Copper coils on up to 720 V lie in the slots of a servo motor's stator, and this piece must keep them off the earthed iron. Each stator has nine slots, so the need is 180,000 a year.

The slot lies between two teeth whose centre lines are 40 degrees apart. Each tooth is 6 mm wide. Measured along a tooth from the shaft axis, the slot runs from 18.8 to 25.2 mm, with 0.8 mm corner radii. Its mouth toward the axis is 2.2 mm wide, and the wire must still pass through it after this piece is in. Once the coils are wound, a 0.5 mm plastic wedge slides in against the inside of this piece and shuts the mouth.

The stack is 50 mm long. A 2.5 mm end insulator with the same slot shape lies on each end and needs something to locate it. Resin fills the winding later. The housing outside reaches 110 °C, and the copper is hotter.

The section is the same from end to end, so the liner is extruded and cut to length. PPSU insulates well and softens only above 200 °C.

The wall is 0.5 mm, a solid barrier. It takes about 14 of the slot's 64 mm², over a fifth, but the 50 left still hold the wedge and the slot's 160 wires of 0.375 mm, which need about 30 with their enamel. It follows the back and both sides of the slot. Two flaps then turn in under the tooth tips and stop at the edge of the mouth, so all the iron facing the coil is covered and the wire still has its way in. Round the flaps' edges, though, the lips of the mouth are only 0.5 mm from the coil, too little in air for 720 V, so the wedge must be in before the winding is put on voltage.

The length is 55 mm: 50 for the stack and 2.5 at each end. The ends stand in the end insulators' slots and so line them up with the stack, without pins of their own.

The part in CadQuery (millimetres):

```python
"""Slot liner."""

from math import cos, radians, sin
import cadquery as cq

SHEET = 0.5
SHEETS = 100
STACK = SHEET * SHEETS
SLOTS = 9
SLOT_PITCH = 360 / SLOTS
TOOTH_W = 6
TOOTH_TIP = 18.8
TOOTH_ROOT = 25.2
SLOT_R = 0.8
INSULATOR_T = 2.5
LINER_T, LINER_OVER, LINER_FLAP = 0.5, INSULATOR_T, 2.7  # the liners' ends locate the insulators
LINER_H = STACK + 2 * LINER_OVER


def turned_by(point, angle):
    x, y = point
    return x * cos(radians(angle)) - y * sin(radians(angle)), x * sin(radians(angle)) + y * cos(radians(angle))


def on_tooth(out, side):
    """A point of the slot that lies along x, measured along and off the tooth above it."""
    return turned_by((out, -side), SLOT_PITCH / 2)


def liner_corners(inset):
    """A face of the slot liner, from the edge of one flap to the other."""
    side = TOOTH_W / 2 + inset
    upper = [
        on_tooth(TOOTH_ROOT - inset, side),
        on_tooth(TOOTH_TIP + inset, side),
        on_tooth(TOOTH_TIP + inset, TOOTH_W / 2 + LINER_FLAP),
    ]
    return [*[(x, -y) for x, y in upper[::-1]], ((TOOTH_ROOT - inset) / cos(radians(SLOT_PITCH / 2)), 0), *upper]


liner = (
    cq.Workplane("XY")
    .polyline(liner_corners(0) + liner_corners(LINER_T)[::-1])
    .close()
    .extrude(LINER_H)
)

# all corners but the flaps' edges are rounded
for inset in (0, LINER_T):
    bends = [cq.Vector(x, y, LINER_H / 2) for x, y in liner_corners(inset)[1:-1]]
    liner = (
        liner.edges("|Z")
        .filter(lambda e: any((e.Center() - bend).Length < 1e-3 for bend in bends))
        .fillet(SLOT_R - inset)
    )

result = liner
```
